This is the bottom half of a control box under a multirotor, and two cargo stations hang from its floor, each pulling with 49 N and proof-loaded to 147 N. From the middle of the floor's underside, x across and y along, one station takes three M3 screws at (25.5, −11.5), (30.5, 3.5) and (25.5, 41) and two spring pins, 2.3 mm across when free, at (25.5, −3.5) and (25.5, 33), and its load pulls straight down at (27, −13.5), just beyond the front screw; the other is the same turned by 180°. A grommet for a 13 mm hole sits in the middle, a circuit board 84.4 × 96 × 1.6 mm lies about 8 mm up, a matching upper half meets it at 19 mm, and end plates of 88 × 38 mm with 4 mm corners, 100 mm apart, bring M3 screws at x = ±40.75, 4.75 mm up. Rain must drain out; we need 300 a year.

Everything the board, the end plates and the upper half need can run straight along the length, so I saw this from a stock 6063-T6 enclosure section, then drill, tap and anodise it. At 300 a year that avoids a die of our own.

The wall is 1.5 mm. Grooves 2 mm high and 85 mm across hold the board on a ledge at 8.2 mm. Below them, slit ports with a 2.5 mm core are tapped M3, 8 mm deep at each end. One edge has a tongue 1.1 mm wide and the other a 1.4 mm groove, so the same section turned over fits as the upper half. This joint only aligns; the end screws carry the load.

The floor gets 3.4 mm screw holes, 2.3 mm holes that the spring pins open into, the 13 mm grommet hole and a 2 mm drain in two opposite corners. Its bending round the front screws is to be proved with the 147 N pull.

The part in CadQuery (millimetres):

```python
"""Lower shell."""

import cadquery as cq

THREAD = {1.6: (0.35, 1.25), 2: (0.4, 1.6), 2.5: (0.45, 2.05), 3: (0.5, 2.5)}
M3_CLEAR = 3.4
BOX_W, BOX_H, BOX_L, BOX_R = 88, 38, 100, 4
SEAM_BREAK = 0.3
WALL = 1.5
PORT_X, PORT_Z = 40.75, 4.75
PORT_MOUTH, PORT_BOSS_X, PORT_TAP = 1.2, 38.2, 8
LEDGE_Z, BOARD_SLOT, RIB_T, RIB_X = 8.2, 2, 1.2, 39.5  # board groove
TONGUE_W, TONGUE_H, GROOVE_W, GROOVE_H, LIP_H = 1.1, 1.3, 1.4, 1.6, 3  # interlocking edges
GROMMET_HOLE = 13
DRAIN_AT, DRAIN_D = (34, -45), 2  # in two opposite corners of the floor
FLANGE_SCREWS = ((25.5, -11.5), (30.5, 3.5), (25.5, 41))  # x, y
FLANGE_DOWELS = ((25.5, -3.5), (25.5, 33))
DOWEL_HOLE = 2.3
SIDE = {"A": -1, "B": 1}


def span(x0, x1, z0, z1, radius=0.0):
    """A full-length bar between two pairs of limits."""
    bar = (
        cq.Workplane("XZ")
        .center((x0 + x1) / 2, (z0 + z1) / 2)
        .rect(abs(x1 - x0), abs(z1 - z0))
        .extrude(BOX_L / 2, both=True)
    )
    if radius:
        bar = bar.edges("|Y").fillet(radius)
    return bar


def both_stations(points):
    return [(side * x, side * y) for side in SIDE.values() for x, y in points]


def shell_length():
    """One extrusion for both halves: screw ports, board grooves, a tongue on one edge and a groove in the other."""
    half, top = BOX_W / 2, BOX_H / 2
    joint = half - TONGUE_W - GROOVE_W / 2
    shell = (
        span(-half, half, 0, top)
        .faces("<Z").edges("|Y").fillet(BOX_R)
        .faces(">Z").edges("|Y").chamfer(SEAM_BREAK)
        .cut(span(-PORT_BOSS_X, PORT_BOSS_X, WALL, BOX_H, 1))
        .cut(span(-RIB_X, RIB_X, LEDGE_Z, BOX_H))
        .cut(span(WALL - half, half - WALL, LEDGE_Z, LEDGE_Z + BOARD_SLOT))
        .cut(span(WALL - half, half - WALL, LEDGE_Z + BOARD_SLOT + RIB_T, BOX_H, 0.5))
    )
    ports = [(-PORT_X, PORT_Z), (PORT_X, PORT_Z)]
    shell = shell.cut(
        cq.Workplane("XZ").pushPoints(ports).circle(THREAD[3][1] / 2).extrude(BOX_L / 2, both=True)
    )
    shell = shell.cut(span(-PORT_X, PORT_X, PORT_Z - PORT_MOUTH / 2, PORT_Z + PORT_MOUTH / 2))
    shell = (
        shell
        .union(span(joint - GROOVE_W / 2 - TONGUE_W, half - WALL / 2, top - LIP_H, top))
        .cut(span(joint - GROOVE_W / 2, joint + GROOVE_W / 2, top - GROOVE_H, BOX_H, 0.4))
        .union(span(WALL / 2 - half, TONGUE_W / 2 - joint, top - LIP_H / 2, top))
        .union(span(-joint - TONGUE_W / 2, TONGUE_W / 2 - joint, top - 1, top + TONGUE_H, 0.4))
    )
    for y in (-BOX_L / 2, BOX_L / 2):
        shell = shell.cut(
            cq.Workplane("XZ", origin=(0, y, 0)).pushPoints(ports).circle(3 / 2).extrude(PORT_TAP, both=True)
        )
    return shell


floor_holes = (
    cq.Workplane("XY")
    .circle(GROMMET_HOLE / 2)
    .pushPoints(both_stations(FLANGE_SCREWS))
    .circle(M3_CLEAR / 2)
    .pushPoints(both_stations(FLANGE_DOWELS))
    .circle(DOWEL_HOLE / 2)
    .pushPoints(both_stations([DRAIN_AT]))
    .circle(DRAIN_D / 2)
    .extrude(WALL)
)

result = shell_length().cut(floor_holes)
```
